A camera in the middle of our AGV looks straight up through a hole in the lifting plate and reads a label on the shelf above. It has its own ring light. I need a light reflector that lines the hole, hides the gears and screws below, and spreads the light over the label.

The hole is 140 mm across in a 12 mm plate. A cap is screwed onto the plate's top face; its bore is 136 mm, and its underside can be recessed for a rim up to 155 mm across. The lens sits 90 mm below the plate's top face. Leave at least 85 mm of round opening for its view, and keep 50 mm of height free above the lens.

Nothing loads it, and it turns with the plate. 300 a year.

An unloaded, round, thin-walled shape with an even white inside suits spinning: one mandrel is cheap enough for 300 a year, where a drawing die isn't. Soft 1050 aluminium, 1.5 mm thick, forms easily, and white paint makes it reflect.

From the top, a flat rim 154 mm across rests on the plate, 7 mm outside the hole's edge. The cap clamps it, so the funnel needs no holes or screws of its own. The wall then narrows from about 134 to 108 mm over a depth of 30 mm, so its white inside faces up and scatters the edge of the ring light onto the label.

A flat floor turns inward at the bottom and leaves an 88 mm opening, above the 85 mm asked for. It hides the space under the plate and stiffens the edge. It ends about 60 mm above the lens.

The model, in CadQuery:

```python
"""Funnel. The white reflector above the shelf camera; its rim is held between plate and cap.

z = 0 is the middle of the floor's thickness; the plate's top face, under the rim, is at z = 29.25.
"""

import math

import cadquery as cq

FUNNEL_T, FUNNEL_D, FUNNEL_H, FUNNEL_TOP, FUNNEL_FLOOR, FUNNEL_HOLE = 1.5, 154, 30, 134, 108, 88

half = FUNNEL_T / 2
slope = math.atan2(FUNNEL_H, (FUNNEL_TOP - FUNNEL_FLOOR) / 2)
miter = half * math.tan(slope / 2)  # sideways shift of the strip's corners from its centre line

# The section of a strip bent along its centre line, with sharp bends
section = [
    (FUNNEL_HOLE / 2, -half),
    (FUNNEL_FLOOR / 2 + miter, -half),
    (FUNNEL_TOP / 2 + miter, FUNNEL_H - half),
    (FUNNEL_D / 2, FUNNEL_H - half),
    (FUNNEL_D / 2, FUNNEL_H + half),
    (FUNNEL_TOP / 2 - miter, FUNNEL_H + half),
    (FUNNEL_FLOOR / 2 - miter, half),
    (FUNNEL_HOLE / 2, half),
]


def at_radii(*radii):
    """A filter for the circular edges with one of the given radii."""
    return lambda e: any(abs(e.radius() - r) < 0.01 for r in radii)


# The bends have an inner radius of one thickness and an outer radius of two
result = (
    cq.Workplane("XZ")
    .polyline(section)
    .close()
    .revolve(360, (0, 0), (0, 1))
    .edges("%CIRCLE")
    .filter(at_radii(FUNNEL_FLOOR / 2 - miter, FUNNEL_TOP / 2 + miter))
    .fillet(FUNNEL_T)
    .edges("%CIRCLE")
    .filter(at_radii(FUNNEL_FLOOR / 2 + miter, FUNNEL_TOP / 2 - miter))
    .fillet(2 * FUNNEL_T)
)
```
